- Dry housing for a pool robot's motors, battery and electronics, at 3 m depth (0.3 bar).
- Datum: x from the centre, y from the brush axle, z from the pool floor, in mm.
- Two gear motors, 36 across: faces at x ±118, axis y 305, z 75; pilot 14, four M3 on a 28 circle, 8 mm shafts with 8 × 16 × 7 lip seals.
- Pinion bushes, 16 outside, come through the frame's side walls and reach in to x ±134.5. They must line up with the shafts.
- Feet: x ±100, y 224 and 312, on a floor at z 17.
- Battery: 114 × 68 × 38, centred at y 247. Its retainer screws down at x ±66, y 225 and 269, z 72.
- Cover: flat, at z 99.5.
- Power button: 16 mm thread, rear wall, z 72, reached through a 24.5 hole at y 349.
- 30,000 a year.

PC-ABS is chosen for toughness and low warp, since the rim must stay flat. Walls and floor are 3 mm. At depth the floor carries 0.03 × 237 × 120 = 850 N, so ribs run under it every 44 mm. Their stress is the point to prove in a pressure test.

The rim has a groove 2.25 mm deep for a 3 mm cord, which is squeezed by 25%, and bosses for 16 screws outside it.

Each motor seat continues as a long nose to x 142. Its 16 mm bore takes first the lip seal and then the end of the pinion bush. The bush so becomes the dowel between box and frame, and shaft and bush share one bore.

Low ribs nest the battery, and four posts carry its retainer. A shroud round the button runs almost to the frame's rear wall. Slides form the noses and the shroud.

The part in CadQuery (millimetres):

```python
"""Motor box."""

import math
import cadquery as cq

RIB = 1.5
DRAFT = 0.6
CORNER_R, ROOT_R, SEAT_R = 1.3, 0.7, 0.4  # inside corners of mouldings: between walls, at the roots of ribs and bosses, and where another piece sits close
BOSS_D = 7
PILOT_D = 2.8
PILOT_DEEP = 13
UP = (0, 0, 1)
DOWN = (0, 0, -1)
BACK = (0, 1, 0)
FORWARD = (0, -1, 0)
SIDES = (-1, 1)
AXLE_Z, WHEELBASE = 51, 305
MODULE = 1.5
PINION_TEETH = 16
RING_TEETH = 48
PINION_AXLE = (WHEELBASE, AXLE_Z + MODULE * (RING_TEETH - PINION_TEETH) / 2)
TUB_FLOOR = 14
TUB_WALL = 3
BOX_HALF, BOX_FRONT, BOX_REAR, BOX_R, BOX_FLOOR, BOX_RIM, BOX_WALL = 118.6, 209, 329, 6, 32, 99.5, 3
BOX_FLANGE, BOX_FLANGE_T, BOX_SCREW_OUT = 13.5, 4, 9.5
BOX_Y = (BOX_FRONT + BOX_REAR) / 2
BOX_FEET = [(s * 100, y) for s in SIDES for y in (224, 312)]
BOX_CORNER = (BOX_HALF - BOX_R, BOX_REAR - BOX_Y - BOX_R)  # centre of the rear right corner, from the box's middle
BOX_DIAGONAL = (BOX_R + BOX_SCREW_OUT) / math.sqrt(2)
BOX_SCREWS = [*((x, y) for x in (-74, -25, 25, 74) for y in (BOX_FRONT - BOX_SCREW_OUT, BOX_REAR + BOX_SCREW_OUT)), *((s * (BOX_HALF + BOX_SCREW_OUT), y) for s in SIDES for y in (243, 280)),
              *((s * (BOX_CORNER[0] + BOX_DIAGONAL), BOX_Y + v * (BOX_CORNER[1] + BOX_DIAGONAL)) for s in SIDES for v in SIDES)]
GROOVE_IN = 1.6
GROOVE_W = 3.9
GROOVE_DEEP = 2.25
GEAR_MOTOR_X = 118
MOTOR_PILOT = 14
MOTOR_PILOT_H = 2.5
MOTOR_PCD = 28
SEAL_D = 16
SEAL_W = 7
MOTOR_HOLES = [(s * MOTOR_PCD / math.sqrt(8), v * MOTOR_PCD / math.sqrt(8)) for s in SIDES for v in SIDES]
SEAL_Z = MOTOR_PILOT_H + 0.2  # the shoulder that the seal is pressed to
SEAT_H, SEAT_D, FACE_D, FACE_H = SEAL_Z + SEAL_W + 0.3, 20.2, 37, 4.5  # the seal's boss, and the flat round it for the bonded seals of the screws
NOSE_X = 142  # the boss runs on to the chassis's wall, and the pinion's bush is the dowel between the two
BATTERY, BATTERY_Y = (114, 68, 38), 247  # twelve 18650 cells, 6S2P
PAD_SQUEEZED = 2
CARRIER_Z = BOX_FLOOR + BATTERY[2] + PAD_SQUEEZED
CARRIER_POSTS = [(s * 66, BATTERY_Y + v * 22) for s in SIDES for v in SIDES]
PANEL_HOLE = 16.2
BUTTON_Z = 72
SHROUD_D, SHROUD_END = 24.5, 348.4  # a finger's way to it from the chassis's rear wall


def slope(degrees):
    return math.tan(math.radians(degrees))


def polar(r, degrees):
    return r * math.cos(math.radians(degrees)), r * math.sin(math.radians(degrees))


def several(solids):
    """Solids that are joined or cut in one go."""
    return cq.Workplane().add(list(solids))


def inside_corners(body, z=None):
    """The sharp inside edges of a solid: all of them, or those that lie at height z."""
    solid = body.solids().val()

    def is_inside_corner(edge):
        if z is not None and any(abs(edge.positionAt(f).z - z) > 0.02 for f in (0, 0.25, 0.5, 0.75, 1)):
            return False
        faces = edge.ancestors(solid, "Face").Faces()
        if len(faces) != 2:
            return False
        middle = edge.positionAt(0.5)
        a, b = [face.normalAt(middle) for face in faces]
        # beside an inside corner, a step out of one face and into the other ends in material
        return a.cross(b).Length > 0.5 and solid.isInside(middle + (a - b) * 0.01)

    return body.edges().filter(is_inside_corner)


def peg(at, way, d, length, draft=DRAFT):
    """A round boss or core pin that narrows along its way."""
    if draft:
        return cq.Solid.makeCone(d / 2, d / 2 - length * slope(draft), length, cq.Vector(*at), cq.Vector(*way))
    return cq.Solid.makeCylinder(d / 2, length, cq.Vector(*at), cq.Vector(*way))


def turned(*profile):
    """Points (r, z), revolved about Z."""
    return cq.Workplane("XZ").polyline(profile).close().revolve(360, (0, 0, 0), (0, 1, 0)).val()


def facing(at, way):
    return cq.Location(cq.Plane(origin=at, normal=way))


def bore(at, way, d, length, lead=0.4):
    """A straight hole with a lead-in at its mouth."""
    return turned((0, 0), (d / 2 + lead, 0), (d / 2, lead), (d / 2, length), (0, length)).moved(facing(at, way))


def pilot(at, way, length, d=PILOT_D):
    """The cored hole of a thread-forming screw."""
    r = d / 2 + 0.05
    return turned((0, 0), (r + 0.35, 0), (r, 0.4), (r - length * slope(0.55), length), (0, length)).moved(facing(at, way))


def pad(at, size, z0, z1, draft=DRAFT, turn=0):
    """A rectangle of that size at z0, drawn to z1 and narrowing on its way."""
    w, h = size
    high = abs(z1 - z0)
    less = high * slope(draft)
    # a wedge narrows along its own Y, which is stood up or down here
    place = (cq.Location((*at, z0))
             * cq.Location((0, 0, 0), (0, 0, 1), turn)
             * cq.Location((0, 0, 0), (1, 0, 0), 90 if z1 > z0 else -90)
             * cq.Location((-w / 2, 0, -h / 2)))
    return cq.Solid.makeWedge(w, high, h, less, less, w - less, h - less).moved(place)


def rib(a, b, z0, z1, thick=RIB):
    """A rib from a to b, that thick at its tip z1."""
    root = thick + 2 * abs(z1 - z0) * slope(DRAFT)
    return pad(((a[0] + b[0]) / 2, (a[1] + b[1]) / 2), (math.dist(a, b), root), z0, z1, turn=math.degrees(math.atan2(b[1] - a[1], b[0] - a[0])))


def post(at, z0, z1, d=11):
    """A tall screw boss on a pedestal that is cored from below: the solid, and what is cut from it."""
    knee = z1 - PILOT_DEEP
    solid = [peg((*at, knee), DOWN, d, knee - z0, -DRAFT), peg((*at, z1), DOWN, BOSS_D, PILOT_DEEP + 1, -DRAFT)]
    return solid, [peg((*at, knee - 2), DOWN, d - 4, knee - z0 + 2, -DRAFT), pilot((*at, z1), DOWN, PILOT_DEEP)]


def box_prism(out, z0, z1, draft=DRAFT):
    """The box's outline, that far outside its inner wall at z0, narrowing on its way to z1."""
    outline = cq.Sketch().rect(2 * (BOX_HALF + out), BOX_REAR - BOX_FRONT + 2 * out).vertices().fillet(BOX_R + out)
    plane = cq.Plane(origin=(0, BOX_Y, z0), xDir=(1, 0, 0), normal=(0, 0, z1 - z0))
    return cq.Workplane(plane).placeSketch(outline).extrude(abs(z1 - z0), taper=draft)


def motor_seat(place, high=SEAT_H):
    """The flat for a motor's four screws, and the boss, that high, for its pilot and lip seal: the solids, and what is cut from them."""
    solids = [peg((0, 0, FACE_H), DOWN, FACE_D, FACE_H - 1.5, -DRAFT), peg((0, 0, FACE_H), UP, SEAT_D, high - FACE_H, 0.52)]
    holes = [bore((0, 0, high), DOWN, SEAL_D, high - SEAL_Z, 0.4), peg((0, 0, SEAL_Z), DOWN, MOTOR_PILOT + 0.1, SEAL_Z + 1, 0), *(peg((*at, FACE_H), DOWN, 3.3, FACE_H + 1, 0) for at in MOTOR_HOLES)]
    return [s.moved(place) for s in solids], [s.moved(place) for s in holes]


def nose_gussets(place):
    """They brace a gear motor's long boss, between its screws."""
    high = NOSE_X - GEAR_MOTOR_X - 3
    cone = turned((0, FACE_H - 1), (FACE_D / 2 - 0.5, FACE_H - 1), (FACE_D / 2 - 0.5, FACE_H + 1), (SEAT_D / 2 - 1, high), (0, high))
    return [rib(polar(SEAL_D / 2 + 1, a), polar(FACE_D / 2, a), FACE_H - 1, high).intersect(cone).moved(place) for a in range(0, 360, 90)]


def gear_motor_place(side):
    return cq.Location(cq.Plane(origin=(side * GEAR_MOTOR_X, *PINION_AXLE), xDir=(0, -1, 0), normal=(side, 0, 0)))


def box_room():
    """The inside of the box, with two lands for the face of each gear motor."""
    lands = [pad((s * (GEAR_MOTOR_X + 1), PINION_AXLE[0] + v), (2, 7), PINION_AXLE[1] + 14, PINION_AXLE[1] - 16, draft=0) for s in SIDES for v, _ in MOTOR_HOLES[::2]]
    feet = [pad((s * (GEAR_MOTOR_X + 1), PINION_AXLE[0] + v), (2, 7), PINION_AXLE[1] - 16, BOX_FLOOR - 1, draft=-DRAFT) for s in SIDES for v, _ in MOTOR_HOLES[::2]]
    room = box_prism(0, BOX_RIM, BOX_FLOOR).faces("<Z").edges().fillet(CORNER_R)
    return room.cut(several(lands)).cut(several(feet))


def box_groove():
    """The groove in the rim, with its bottom edges rounded."""
    core = box_prism(GROOVE_IN + 4 * slope(1), BOX_RIM - 3, BOX_RIM + 1, 1)
    groove = box_prism(GROOVE_IN + GROOVE_W, BOX_RIM, BOX_RIM - GROOVE_DEEP, 1).cut(core)
    return groove.faces("<Z").edges().fillet(SEAT_R)


def inside(x, y):
    return max(-BOX_CORNER[0], min(x, BOX_CORNER[0])), max(BOX_Y - BOX_CORNER[1], min(y, BOX_Y + BOX_CORNER[1]))


under, flange = BOX_FLOOR - BOX_WALL, BOX_RIM - BOX_FLANGE_T
seats = [motor_seat(gear_motor_place(s), NOSE_X - GEAR_MOTOR_X) for s in SIDES]
posts = [post(at, under, CARRIER_Z, 10.6) for at in CARRIER_POSTS]
shroud = (0, SHROUD_END, BUTTON_Z), FORWARD

box = (
    cq.Workplane(obj=peg(*shroud, SHROUD_D + 4, SHROUD_END - BOX_REAR, -DRAFT))
    .cut(several([peg(*shroud, SHROUD_D, SHROUD_END - BOX_REAR)]))
    .union(box_prism(BOX_WALL, BOX_RIM, under))
    .union(box_prism(BOX_FLANGE, BOX_RIM, flange, 1))
)
box = inside_corners(box).fillet(CORNER_R)

box = box.union(several([peg((*at, flange + 1), DOWN, BOSS_D, 10.5) for at in BOX_SCREWS] + [rib(inside(*at), at, flange + 1, flange - 7) for at in BOX_SCREWS]))
box = box.union(several(peg((*at, TUB_FLOOR + TUB_WALL), UP, BOSS_D, under - TUB_FLOOR - TUB_WALL + 1, -DRAFT) for at in BOX_FEET))
box = box.union(several([rib((x, BOX_FRONT), (x, BOX_REAR), under + 1, under - 8) for x in (-88, -44, 0, 44, 88)] + [rib((-BOX_HALF, BOX_Y + 16), (BOX_HALF, BOX_Y + 16), under + 1, under - 8)]))  # carry the water's pressure
box = inside_corners(box, z=under).fillet(ROOT_R)

box = box.union(several([s for solids, _ in seats for s in solids] + [gusset for s in SIDES for gusset in nose_gussets(gear_motor_place(s))]))
box = box.cut(box_room()).cut(box_groove())

box = box.union(several(s for solids, _ in posts for s in solids))
x, y = BATTERY[0] / 2 + 1.4, BATTERY[1] / 2 + 1.2  # a nest for the battery
box = box.union(several([rib((s * x, BATTERY_Y - 10), (s * x, BATTERY_Y + 10), BOX_FLOOR - 1, BOX_FLOOR + 9) for s in SIDES] + [rib((-40, BATTERY_Y + y), (40, BATTERY_Y + y), BOX_FLOOR - 1, BOX_FLOOR + 9)]))
box = box.union(several(rib((v, BOX_FRONT - 1), (v, BATTERY_Y - y + 0.9), BOX_FLOOR - 1, BOX_FLOOR + 9) for v in (-36, 36)))
box = inside_corners(box, z=BOX_FLOOR).fillet(ROOT_R)

box = box.cut(several([s for _, holes in seats + posts for s in holes] + [peg((0, BOX_REAR - 1, BUTTON_Z), BACK, PANEL_HOLE, BOX_WALL + 1, 0)]))
box = box.cut(several([pilot((*at, BOX_RIM), DOWN, 11.5) for at in BOX_SCREWS] + [pilot((*at, TUB_FLOOR + TUB_WALL), UP, 12) for at in BOX_FEET]))

result = box
```
